The elbow belt of a teaching robot runs in a hollow cheek on the arm's right side. This part closes the cheek and comes off for belt work.

Datum: the arm's middle plane, measured outward; x forward and z up the arm from the shoulder axis.

- Cheek rim at 54.5 mm: egg-shaped, with a 41 mm radius about the elbow axis (0, 139) and 40 mm about (−12.6, 87.2). Its wall is 2.5 mm thick.
- A metal belt keeper inside has its outer face at 56.5 mm and M3 threads at (−24.8, 123.8) and (27.2, 127.3).
- A keeper post, 7 mm across, stands near the rim at (20.4, 95.5).
- Nothing else inside reaches beyond 56.5 mm.
- Fingers and sleeves touch the outside; no sharp edges.
- No drive load, only handling; dry room.
- Annual quantity: 100.

As a light shell with a visible face, it is printed in ASA, face down, in fine layers, and painted. The side slopes inward by 5 mm towards the face. Printed this way up it leans out at under 40° from vertical and needs no support.

The outline follows the rim. A 1 mm upright land comes before the slope and takes the knife edge off the seam. The face lies at 62 mm and is 2.5 mm thick, so its inside, at 59.5 mm, clears the keeper by 3 mm.

A lip 1.5 mm thick reaches 2 mm into the cheek with 0.2 mm of play and locates the cover. It is cut away round the keeper's post at the front.

Two 9 mm bosses stand on the keeper, so the screws pull against metal and not against the thin face. The M3 heads sit in 6 mm pockets over 2.3 mm of plastic, below the surface.

CAD program (CadQuery, mm):

```python
"""Right cheek cover."""

import math
import cadquery as cq

UPPER_ARM = 139  # shoulder to elbow
RIGHT = -1
HEAD_R = 41  # upper round of a cheek, about the elbow axis
CHEEK_W, CHEEK_SEAM, CHEEK_LAND, CHEEK_CHAMFER = 62, 54.5, 1, 5  # to the cover's face; to its seam; the land takes the knife edge off its rim
EGG_AT, EGG_R = (-12.6, 87.2), 40  # lower round of a cheek


def polar(r, angle, centre=(0, 0)):
    return centre[0] + r * math.cos(math.radians(angle)), centre[1] + r * math.sin(math.radians(angle))


CLEAR = {2.5: 2.9, 3: 3.4, 4: 4.5}  # clearance holes
COVER_FLOOR, COVER_POCKET = 2.3, 6  # under the head of a cover screw; its counterbore
ELBOW = (0, UPPER_ARM)
CHEEK_WALL = 2.5
CHEEK_LIP = 4.2
CHEEK_SCREWS, CHEEK_POST = [(-24.8, 123.8), (27.2, 127.3)], 56.5
KEEPER_SCREWS = [(-40, 106), (20.4, 95.5)]


def bosses(spots, d, a, b):
    """Rounds at (x, z) spots, running outwards from y = a down to y = b."""
    return cq.Workplane("XZ", origin=(0, a, 0)).pushPoints(spots).circle(d / 2).extrude(a - b)


def heading(angle):
    """The way an outline runs where it passes anticlockwise through that angle of a round."""
    return polar(1, angle + 90)


def egg(y, wall=0):
    """Outline of an elbow cheek: the round about the elbow, the lower round, a full back and a hollow front."""
    r, top = EGG_R - wall, HEAD_R - wall
    return (
        cq.Workplane("XZ", origin=(0, y, 0))
        .moveTo(*polar(top, -22, ELBOW))
        .threePointArc(polar(top, 70, ELBOW), polar(top, 162, ELBOW))
        .spline([polar(r, 171, EGG_AT)], tangents=[heading(162), heading(171)], includeCurrent=True)
        .threePointArc(polar(r, 263, EGG_AT), polar(r, -5, EGG_AT))
        .spline([polar(top, -22, ELBOW)], tangents=[heading(-5), heading(-22)], includeCurrent=True)
        .close()
    )


def loft(*sections):
    """Ruled solid through the cheek outlines given as (y, wall)."""
    return cq.Workplane(obj=cq.Solid.makeLoft([egg(y, wall).val() for y, wall in sections], True))


side = RIGHT

seam, face, floor = side * CHEEK_SEAM, side * CHEEK_W, side * (CHEEK_W - CHEEK_WALL)
post = side * CHEEK_POST

cover = loft((seam, 0), (seam + side * CHEEK_LAND, 0), (face, CHEEK_CHAMFER))
cover = cover.union(egg(seam + 2, CHEEK_WALL + 0.2).extrude(2))  # locating lip
cover = cover.cut(loft((seam + 2, CHEEK_LIP), (post - 0.5, CHEEK_LIP), (floor, CHEEK_LIP + 2.5)))

cover = (
    cover.union(bosses(CHEEK_SCREWS, 9, post, floor - 1))
    .cut(bosses(CHEEK_SCREWS, CLEAR[3], post, face))
    .cut(bosses(CHEEK_SCREWS, COVER_POCKET, post - COVER_FLOOR, face))
)

# the lip gives way to the belt keeper
cover = (
    cover.cut(bosses(KEEPER_SCREWS[1:], 11.5, seam + 2, post - 0.5))
    .cut(bosses(KEEPER_SCREWS[1:], 15, seam + 2, seam))
)

result = cover
```
